An indoor air conditioner hangs on a steel wall plate by its top edge. This part keeps the bottom from swinging out. Heights are from the casing's underside, depths forward from its back.

- It sits on a springy pad in the casing's floor, 82 mm wide and reaching 62 mm forward. The pad's upper face is 2.6 mm up at the back and rises 0.6° forward.
- It engages a tab of the wall plate, 0.8 mm thick with its top face 7.8 mm up, which reaches 17 mm forward. The tab's window is 40 mm wide and runs from 1 to 10.2 mm forward.
- The plate's face is 3.2 mm behind the casing's back.
- It engages when the casing is pushed to the wall, and lets go when the pad is pushed up from below.
- The casing may sit 9 mm off centre either way.
- It holds a forward pull of 70 N, which comes when the casing is pulled at one end.
- 400,000 a year.

The catch has to climb over the tab, drop into its window and come out again with a lift of the pad. A ramp at 30° faces the wall and rides up the tab's edge. Behind it the barb drops 2.8 mm below the tab's top face, so the pad must rise by that much to free it.

The barb's front face is nearly upright and stands 0.2 mm or less from the window's edge, so a pull meets a wall and not a ramp. A bridge 2.4 mm thick passes 1.2 mm over the tab to a foot on the pad. At 70 N it bends with 70 × 2.8 / (20 × 2.4² / 6) = 10 MPa, under half of what HIPS bears.

The width is 20 mm: with 9 mm of shift each way it needs 38 of the window's 40 mm. It is injection moulded, opening up and down without slides, and its foot is welded to the pad.

The part in CadQuery (millimetres):

```python
"""Catch. Welded on a pad of the chassis: its barb rides over the wall plate's tab and drops into it, and a push on the pad lifts it out."""

import math
import cadquery as cq

WALL = 2.6
DRAFT = 0.6
CATCH_Y = -10
CATCH_Z = 7.4
CATCH_W = 20


def polar(point, length, angle):
    return point[0] + length * math.cos(math.radians(angle)), point[1] + length * math.sin(math.radians(angle))


def floor(y):
    return WALL + (1 - y) * math.tan(math.radians(DRAFT))


BARB = (CATCH_Y + 1.5, CATCH_Z - 2.4)
CATCH_UNDERSIDE = [(-36, floor(-36)), (-18.4, floor(-18.4)), (-18.2, CATCH_Z + 1.6), (CATCH_Y - 0.1, CATCH_Z + 1.6), (CATCH_Y, BARB[1]), BARB, polar(BARB, 11, 30)]

top = CATCH_Z + 4
section = [*CATCH_UNDERSIDE, polar(CATCH_UNDERSIDE[-1], 2.4, 120), (CATCH_Y + 2.6, CATCH_Z + 0.9), (CATCH_Y + 2.4, top), (-20.8, top), (-21, 2 * WALL), (-35.9, 2 * WALL)]

block = cq.Workplane("XY").rect(CATCH_W, 99).extrude(20, taper=DRAFT)

result = cq.Workplane("YZ").polyline(section).close().extrude(CATCH_W, both=True).intersect(block)
```
